A handheld is pushed down by hand into a dock on a quadcopter, and this clip must press it forward onto rubber pads with about 20 N. Heights run from the handheld's lower end and depths backward from its back face. The dock's rear face is at 2.9 mm depth, with pilot holes for 2.9 mm tapping screws 34 mm apart at -5.5 mm height; above zero it has an opening 27 mm wide, and a roof closes the space at 14.4 mm. Two posts leave 44 mm of width behind the dock. Three clips a year are needed, for indoor use with frequent docking.

Frequent docking calls for a spring that doesn't take a set, in very little height. A T-shaped blank of 0.4 mm stainless spring steel 301 is cut by laser and bent, which needs no die.

The 42 x 8 mm foot lies on the dock's rear face between the posts. From it a 26 mm wide tongue leans in at 29° through the opening. Its nose would stand about 0.6 mm inside the handheld's back, and that travel makes the force. Taken as a cantilever from the screw line, 12.9 mm below the nose, the tongue has a stiffness near 36 N/mm, so it presses with about 20 N. Bending is then 20 x 12.9 / 0.69 = 370 MPa, well within spring temper.

Above the nose the tip flares back at 35° to lead the handheld in, and ends about 3 mm below the roof.

The model, in FreeCAD:

```python
"""Phone clip. Leaf spring that presses the handheld against the rubber pads.

Heights (z) run from the ground and depths (y) backward from the middle of the handheld's thickness:
its lower end is at z = 142.1, its back face at y = 3.6.
"""

import math
import FreeCAD as App
import Part
from FreeCAD import Vector

ARM_Z = 71
CLAMP_H = 22
PLATE_T = 1.5
UPPER_Z = ARM_Z + CLAMP_H / 2
UPPER_TOP = UPPER_Z + PLATE_T
COVER_H = 73
COVER_FLOAT = 1.6                               # gap under the cover, whose roof closes the space above the clip
COVER_Z = UPPER_TOP + COVER_FLOAT
ROOF_Z = COVER_Z + COVER_H
PHONE_T = 7.2
PHONE_H = 111
PHONE_SHOWS = 95
PHONE_Z = ROOF_Z + PHONE_SHOWS - PHONE_H
DOCK_BODY = (26, 5.6, 8)
CRADLE_T = 13
CRADLE_Z = PHONE_Z - DOCK_BODY[2] - 2
CLIP_T, CLIP_R, CLIP_W, CLIP_FOOT, CLIP_SCREW_PITCH = 0.4, 1.6, 26, (42, 8), 34
CLIP_LEAN, CLIP_FLARE, CLIP_LIP, CLIP_PRELOAD = 29, 35, 4.5, 0.7
CLIP_HOLE = 3.2
CLIP_Z = CRADLE_Z + 0.5
CLIP_Y, CLIP_KNEE = CRADLE_T / 2 + CLIP_T / 2, CLIP_Z + CLIP_FOOT[1] + 2
CLIP_NOSE_Y = PHONE_T / 2 - CLIP_PRELOAD
CLIP_NOSE_Z = CLIP_KNEE + (CLIP_Y - CLIP_NOSE_Y) / math.tan(math.radians(CLIP_LEAN))
CLIP_LINE = [(CLIP_Y, CLIP_Z), (CLIP_Y, CLIP_KNEE), (CLIP_NOSE_Y, CLIP_NOSE_Z),
             (CLIP_NOSE_Y + CLIP_LIP * math.sin(math.radians(CLIP_FLARE)), CLIP_NOSE_Z + CLIP_LIP * math.cos(math.radians(CLIP_FLARE)))]


def strip(line, thickness, radius):
    """Side view of a strip that is bent along a centre line."""
    points = [Vector(0, y, z) for y, z in line]
    directions = [(b - a).normalize() for a, b in zip(points, points[1:])]
    normals = [Vector(1, 0, 0).cross(d) for d in directions]
    mitres = [normals[0], *((a + b) * (1 / (1 + a.dot(b))) for a, b in zip(normals, normals[1:])), normals[-1]]
    left, right = ([p + m * (side * thickness / 2) for p, m in zip(points, mitres)] for side in (1, -1))
    outlines = []
    for side, corners in ((1, left), (-1, right)):
        edges = []
        start = corners[0]
        for k in range(1, len(points) - 1):
            turn = 1 if normals[k - 1].cross(normals[k]).x > 0 else -1
            r = radius if side == turn else radius + thickness
            half = normals[k - 1].getAngle(normals[k]) / 2
            a = corners[k] - directions[k - 1] * (r * math.tan(half))
            b = corners[k] + directions[k] * (r * math.tan(half))
            middle = corners[k] + mitres[k] * (turn * r * (1 - math.cos(half)))
            edges += [Part.makeLine(start, a), Part.Arc(a, middle, b).toShape()]
            start = b
        edges.append(Part.makeLine(start, corners[-1]))
        outlines.append(edges)
    left_edges, right_edges = outlines
    return Part.Face(Part.Wire([*left_edges, Part.makeLine(left[-1], right[-1]),
                                *reversed(right_edges), Part.makeLine(right[0], left[0])]))


side_view = strip(CLIP_LINE, CLIP_T, CLIP_R)
leaf = side_view.translated(Vector(-CLIP_W / 2, 0, 0)).extrude(Vector(CLIP_W, 0, 0))

foot = Part.makeBox(CLIP_FOOT[0], CLIP_T, CLIP_FOOT[1], Vector(-CLIP_FOOT[0] / 2, CRADLE_T / 2, CLIP_Z))
foot = foot.makeFillet(2, [e for e in foot.Edges if abs(e.Length - CLIP_T) < 1e-6])
for x in (-CLIP_SCREW_PITCH / 2, CLIP_SCREW_PITCH / 2):
    foot = foot.cut(Part.makeCylinder(CLIP_HOLE / 2, CLIP_T + 2,
                                      Vector(x, CRADLE_T / 2 - 1, CLIP_Z + CLIP_FOOT[1] / 2), Vector(0, 1, 0)))

clip = leaf.fuse(foot).removeSplitter()

result = clip
Part.show(result)
```
